The lifting gearhead of a gantry is bolted to an upright aluminium plate, 15 mm thick and 230 mm wide at its foot, which is welded to a flat deck. Under load the plate wants to lean. Design the stiffener that goes on each side of the gearhead, in the corner between plate and deck.

Datum is that corner. The gearhead's axis is 105 mm above the deck and its body is 115 mm across. The deck ends 95 mm from the plate. At 80 mm from the axis the plate is still 95 mm high.

The pinion, on the far side of the plate, can push up or down with 5.5 kN, 45 mm from the mounting face. The motor's overhang adds 27 Nm. The gear teeth are 25 mm wide and must stay in line. We need 24 a year.

Strength isn't the trouble here; tilt is. Pinion and motor together put about 280 Nm on the plate. Alone, it would lean by 280,000 x 105 / (69,000 x 64,700) = 0.007 rad, which is 0.16 mm across the 25 mm teeth.

A flat triangle welded into the corner works in its own plane, where it is very stiff. It runs 88 mm along the deck and 85 mm up the plate, which leaves 7 and 10 mm of edge for the weld. Both tips are cut to a 15 mm nose, so that no feather edge melts away. The inner corner is square and leaves no room for a bead, so both triangles are tacked in before the plate's foot is welded, and that weld stops at each of them.

It is laser-cut from 10 mm 6061-T6, which welds to the aluminium around it. Standing 75 mm from the axis, it clears the gearhead by at least 12.5 mm. The shape is flat, so one piece serves both sides. Cut edges are broken by 0.3 mm.

The part in build123d (millimetres):

```python
"""Drive gusset, drawn lying flat: the origin is the corner, x runs along the deck, y up the plate."""

from build123d import *

EDGE_BREAK = 0.3  # on cut edges that a hand meets
GUSSET_T = 10
Z_GUSSET = (88, 85)
GUSSET_NOSE = 15


def break_edges(blank):
    """Chamfers both faces of a cut plate, or both ends of a sawn bar."""
    low, *_, high = blank.edges().filter_by(Plane.XY).group_by(Axis.Z)
    chamfer(low + high, EDGE_BREAK)


def gusset(run, rise):
    with BuildPart() as plate:
        with BuildSketch():
            Polygon((0, 0), (run, 0), (run, GUSSET_NOSE), (GUSSET_NOSE, rise), (0, rise), align=None)
        extrude(amount=GUSSET_T)
        break_edges(plate)
    return plate.part


result = gusset(*Z_GUSSET)
```
